Fitters and operators must see which way a robot's cross axis moves, so a sign is needed on the side of its arm, 200 a year. It lies in a channel between two rails. Guide blocks pass above and below it, leaving 40 mm of height, and a stop bar sweeps past 5 mm in front of the arm's face. Measured from the sign's middle, the arm has two M3 threaded holes at ±40 mm along the axis, and a plugged hole begins 63 mm away on one side. There is no load except wiping, and the air carries oil mist.

The sign's own outline can show the direction. I make it a long hexagon with a point at each end, 35 mm high and about 93 mm long, so it reads as a double arrow even when dirty.

The height leaves 2.5 mm to the guide blocks above and below. Depth is the tighter limit. A 1 mm sheet under low button heads of about 1.7 mm stands 2.7 mm proud, and the stop bar clears it by more than 2 mm.

Aluminium 5052 does not rust where the paint is scratched. Laser cutting gives the outline, the rounded corners and both 3.4 mm holes in one pass, with no press tool to pay for at this volume. The screws sit close to the points, which keeps the middle free for marking.

The part in FreeCAD (millimetres):

```python
"""Direction plate."""

import FreeCAD as App
import Part
from FreeCAD import Vector

BOTH = (-1, 1)
CLEAR = {3: 3.4, 4: 4.5, 5: 5.5, 6: 6.6, 8: 9, 16: 17.5}
PLATE_L = 96
PLATE_H = 35
PLATE_SCREW = 40


def upright_edges(shape, y):
    """The edges along z of a plate 1 thick that stand at y or -y."""
    return [
        e for e in shape.Edges
        if abs(e.CenterOfMass.z - 0.5) < 1e-6 and abs(abs(e.CenterOfMass.y) - y) < 1e-6
    ]


x, y = PLATE_L / 2, PLATE_H / 2
corners = [(-x, 0), (y - x, -y), (x - y, -y), (x, 0), (x - y, y), (y - x, y)]
outline = Part.makePolygon([Vector(u, v, 0) for u, v in corners + corners[:1]])
plate = Part.Face(outline).extrude(Vector(0, 0, 1))
plate = plate.makeFillet(4, upright_edges(plate, 0))
plate = plate.makeFillet(6, upright_edges(plate, y))

for s in BOTH:
    plate = plate.cut(Part.makeCylinder(CLEAR[3] / 2, 1, Vector(s * PLATE_SCREW, 0, 0)))

result = plate
Part.show(result)
```
